This is the first member of a folding probe boom, between the slide that carries it and the first fold. Measure from its inner end.

The slide has a socket of 6.1 mm bore, 20 mm deep. A plain set screw bears on the member at 10.5 mm, and a screw with a 1.99 mm dog point at 16 mm must fix its angle. The outer end lies 70 mm out and is flush with a bonded collar, 10 mm long and also of 6.1 mm bore. Two M2 screw tips come through that collar 2.6 and 7.4 mm from the end, in the same plane as the dog but from the opposite side, and must fix the collar's angle too. On the dog's side the collar has a stud, whose 1.99 mm tail enters the member 7.4 mm from the end.

A 1.6 mm signal lead runs inside, through a 3.9 mm sleeve in the outer end. The boom has to be electrically continuous. At launch the folded boom pulls along it with up to 46 N; in orbit the fold passes on at most 50 N mm. Four a year.

Stock tube does everything here: 6 mm outside with a 1 mm wall, in 6061-T6, sawn to 70 mm and cross-drilled. The 4 mm bore takes the sleeve and the lead. The outside leaves 0.05 mm all round in both sockets, for the bond and for sliding in.

Strength is no issue. Across a hole the section modulus is about 9 mm³, so 50 N mm gives 6 MPa. The dog bears on 2 mm² of wall, so 46 N gives 23 MPa.

Angle is what matters, since it sets the plane in which the boom folds. Three cross holes of 2.03 mm, at 16, 62.6 and 67.4 mm, are drilled through both walls in one clamping, so they share a plane and serve the screws on one side and the dog and the stud on the other. The dog has only 0.04 mm of play in its hole. The 1 mm wall is deep enough for the dog, the screw tips and the stud's tail to engage without reaching the lead. The metal stays bare, so it conducts.

CAD program (FreeCAD, mm):

```python
"""Root tube."""

import FreeCAD as App
import Part
from FreeCAD import Vector

PLATE_IN = 170
FOLDS = (237, 510, 843, 1116, 1389)  # hinge centres along the boom
TUBE_D = 6
TUBE_WALL = 1
HINGE_GAP = 50  # free length of a tape
TUBE_END = HINGE_GAP / 2
CLAMP_SCREWS = (2.6, 7.4)
PIN_HOLE = 2.03  # through both walls; the dog in it sets the tube's angle, and the screw tips and the stud's tail set the collar's
BLOCK_T = 8
CARRIAGE_L = 24
CARRIAGE_SOCKET = 20
FRONT_STOP = -PLATE_IN + BLOCK_T
GRIP_SCREWS = (14.5, 20)

ROOT_START = -FRONT_STOP - CARRIAGE_SOCKET
ROOT_TUBE = FOLDS[0] - TUBE_END - ROOT_START
length = ROOT_TUBE
holes = [GRIP_SCREWS[1] + CARRIAGE_SOCKET - CARRIAGE_L, *[ROOT_TUBE - z for z in CLAMP_SCREWS]]

part = Part.makeCylinder(TUBE_D / 2, length)
part = part.cut(Part.makeCylinder(TUBE_D / 2 - TUBE_WALL, length))
for z in holes:
    part = part.cut(Part.makeCylinder(PIN_HOLE / 2, 2 * TUBE_D, Vector(-TUBE_D, 0, z), Vector(1, 0, 0)))

result = part
Part.show(result)
```
